The crank that walks one leg of a child's stepping trainer needs its arm. It joins a 20 mm shaft to a parallel pin 37 mm away, also 20 mm at its root. The shaft leaves outward, into its bearings, and the pin leaves inward, towards the child.

Across the machine, zero is the bearing housing's inner face, and inward is positive.

- A fixed inductive sensor of 8 mm diameter ends at 0.8. It sits 55 mm from the shaft's axis, sees steel within 2 mm, and must see the arm pass once a turn.
- The nearest rod's face is at 18.
- The farther rod pulls on the pin at 41, with up to 1,300 N.

The drive passes 16 N m, at 10 rpm, reversing at times. Shaft and pin must never work loose. Two per machine make 600 a year.

The rod's pull bends the arm far more than the drive's torque does, because it acts well to one side. I put 12 mm plate between 2 and 14 in the 18 mm gap, which leaves 4 mm to the rod and 1.2 to the sensor. The pull is then 33 mm from the arm's middle: 43 N m. Across a hole, 20 mm of the 40 mm width remains, so the stress is 43,000 / 480 = 90 MPa. S355 bears that for many reversals and welds well.

The outline is a plain slot with 20 mm end radii. It reaches 57 mm from the axis, just past the sensor's centre at 55, so the arm is its own target.

Both holes are reamed to 20 mm for a press fit, then countersunk at 90 degrees to 28 mm for a weld. Each countersink is on the face away from its journal: inner for the shaft, outer for the pin. The heat then stays off the running surfaces. The pin's weld must be dressed flush: it passes the bearing housing at 2 mm, and its rim, 51 mm from the shaft's axis, comes to the sensor's edge at 1.2.

The model, in CadQuery:

```python
"""Crank arm. Origin on the shaft's axis, on the arm's inner face, which lies at 14 across the machine; here z runs outward, and x to the pin."""

import cadquery as cq

THROW = 37
CRANK_T = 12
CRANK_R = 20
CRANK_BEVEL = 4
SHAFT_D = 20
CRANK_V = SHAFT_D + 2 * CRANK_BEVEL


def make_crank_arm():
    # the shaft is welded on the inner face, the pin on the outer
    return (
        cq.Workplane("XY")
        .center(THROW / 2, 0)
        .slot2D(THROW + 2 * CRANK_R, 2 * CRANK_R)
        .extrude(CRANK_T)
        .faces("<Z")
        .workplane(origin=(0, 0, 0))
        .cskHole(SHAFT_D, CRANK_V, 90)
        .faces(">Z")
        .workplane(origin=(THROW, 0, CRANK_T))
        .cskHole(SHAFT_D, CRANK_V, 90)
    )


result = make_crank_arm()
```
